In a camera gimbal under a multirotor, this piece joins two fore-and-aft rails to the four rollers on which the camera's arch rolls; 200 a year are needed, for dry outdoor use. Measured sideways and up from the roll axis, the 6 mm rails lie at ±50 and 139 mm, in rubber grommets made for 8 mm holes in 1.5 mm panels, and the rollers, each 47 mm long and tapped M3 at both ends, lie at ±72.6 and 103.6 mm and at ±40.8 and 87.5 mm, with the 42 mm wide arch passing between their ends. It carries 52 N from the arch in a hard landing and 62 N sideways from a pushrod at the rear end of one upper roller, must hold a 2.5 mm tie for the servo leads, and has to stay below 164 mm, where the aircraft begins.

Both ends of every roller and two points on each rail need support, so the piece is a U with its legs 47 mm apart inside: the roller screws then clamp without bending the legs.

- The grommets set the sheet at 1.5 mm. 5052-H32 takes the 2 mm inside bend, and laser cutting needs no tool at 200 a year.
- The roller holes are 3.2 mm and drilled after bending, in one jig. Cut in the flat, they would carry the bend's error into the rollers' alignment. The 0.1 mm round each screw takes up play in the tracks.
- Each leg spreads into ears round the upper rollers, with 6.5 mm from hole centre to side edge.
- A large window lightens each leg and leaves a bar 8 mm deep at the middle, which ties the lower rollers together.
- A 3.2 mm hole above one of the rear leg's slots takes the leads' tie. Its edge is only 0.9 mm from the bend, which would pull it out of round, so it too is drilled after bending.
- Three 20 mm holes lighten the top. Four 4.2 mm holes there take clinch nuts.

The model, in build123d:

```python
"""Saddle."""

from math import cos, radians, sin
from build123d import *

AXIS_Z = 86  # the roll and tilt axes cross here
M3_CLEAR = 3.2
SHEET, BEND_R = 1.5, 2
SADDLE_W, SADDLE_L, TOP_Z = 50, 116, 235
TOP_HOLE_D, TOP_HOLE_PITCH = 20, 38
CLINCH_X, CLINCH_Y, CLINCH_D = 16.5, 52, 4.2
EAR_R = 6.5
FRONT_SHOULDER = [(60, 226)]  # (y, z) where the edge of a leg turns
REAR_SHOULDER = [(60, 216), (70, 211)]
BAR_UNDER = (24, 170)  # the lower edge of the bar under the window
WINDOW_TOP, WINDOW_R = 207, 3
WINDOW_SIDE = [(61, 192), (49, 184), (28, 178)]
VENTS = [(11, 211), (21, 210), (31, 208)]  # (y, lower end)
VENT_W, VENT_TOP = 3, 224
TIE_HOLE = (-VENTS[1][0], 229)  # the leads are tied to the rear leg through this hole and the vent under it
RAIL_Y = 50
RAIL_Z = 225
GROMMET_HOLE = 8
ARCH_OUT, ARCH_IN = 122, 101
BEARING_D = 9
UPPER_ANGLE, LOWER_ANGLE = 35, 25


def polar(radius, angle):
    """(y, height above the roll axis) at an angle from the top."""
    return radius * sin(radians(angle)), radius * cos(radians(angle))


def mirrored(points):
    """The points, followed by their mirror images in reverse order."""
    return [*points, *[(-a, b) for a, b in reversed(points) if a]]


def lifted(point):
    return point[0], point[1] + AXIS_Z


LEG_X = SADDLE_W / 2 - SHEET  # inner face of the saddle's legs
BEND_Z = TOP_Z - SHEET - BEND_R
UPPER_ROLLER = lifted(polar(ARCH_OUT + BEARING_D / 2, UPPER_ANGLE))
LOWER_ROLLER = lifted(polar(ARCH_IN - BEARING_D / 2, LOWER_ANGLE))
ROLLERS = [(side * y, z) for y, z in (UPPER_ROLLER, LOWER_ROLLER) for side in (-1, 1)]


def leg_outline(shoulder):
    """One leg of the saddle in (y, z), from the bend down."""
    with BuildSketch() as leg:
        ear_y, ear_z = UPPER_ROLLER
        foot_y, foot_z = LOWER_ROLLER
        Polygon(*mirrored([BAR_UNDER, (foot_y, foot_z - EAR_R), (ear_y + EAR_R, ear_z - EAR_R / 2), (ear_y + EAR_R, ear_z + EAR_R),
                           *reversed(shoulder), (SADDLE_L / 2, RAIL_Z + GROMMET_HOLE / 2), (SADDLE_L / 2, BEND_Z)]), align=None)
        fillet(leg.vertices().filter_by(lambda v: v.Y < RAIL_Z), WINDOW_R + 1)
        with BuildSketch(mode=Mode.PRIVATE) as window:
            with BuildLine():
                rim = Polyline(*mirrored(WINDOW_SIDE))
                ThreePointArc(rim @ 1, (0, WINDOW_TOP), rim @ 0)
            make_face()
            fillet(window.vertices(), WINDOW_R)
        add(window.sketch, mode=Mode.SUBTRACT)
        for y, low in mirrored(VENTS):
            with Locations((y, (low + VENT_TOP) / 2)):
                SlotOverall(VENT_TOP - low, VENT_W, rotation=90, mode=Mode.SUBTRACT)
    return leg.sketch


def channel_section(width, way):
    """The web and both bends of a sheet channel, with its outside on y = 0 and its legs toward way."""
    outer = BEND_R + SHEET
    with BuildSketch() as section:
        with Locations((0, way * 2 * outer)):
            RectangleRounded(width, 4 * outer, outer)
            RectangleRounded(width - 2 * SHEET, 4 * outer - 2 * SHEET, BEND_R, mode=Mode.SUBTRACT)
        Rectangle(width, 2 * outer, mode=Mode.INTERSECT)
    return section.sketch


def saddle_top_holes():
    with BuildSketch() as holes:
        with GridLocations(0, TOP_HOLE_PITCH, 1, 3):
            Circle(TOP_HOLE_D / 2)
    return holes.sketch


with BuildPart() as saddle:
    with BuildSketch(Plane.XZ):
        with Locations((0, TOP_Z)):
            add(channel_section(SADDLE_W, -1))
    extrude(amount=SADDLE_L / 2, both=True)
    for x, shoulder in ((-SADDLE_W / 2, FRONT_SHOULDER), (LEG_X, REAR_SHOULDER)):
        with BuildSketch(Plane.YZ.offset(x)):
            add(leg_outline(shoulder))
            with Locations((-RAIL_Y, RAIL_Z), (RAIL_Y, RAIL_Z)):
                Circle(GROMMET_HOLE / 2, mode=Mode.SUBTRACT)
            with Locations(*ROLLERS):  # their 0.1 round each screw takes up the tracks' play, and is all that a roller can slip
                Circle(M3_CLEAR / 2, mode=Mode.SUBTRACT)
        extrude(amount=SHEET, dir=(1, 0, 0))
    with Locations(Plane((SADDLE_W / 2, *TIE_HOLE), z_dir=(1, 0, 0))):
        Hole(M3_CLEAR / 2, SHEET)
    with BuildSketch(Plane.XY.offset(TOP_Z)):
        add(saddle_top_holes())
        with GridLocations(2 * CLINCH_X, 2 * CLINCH_Y, 2, 2):
            Circle(CLINCH_D / 2)
    extrude(amount=-SHEET, mode=Mode.SUBTRACT)

result = saddle.part
```
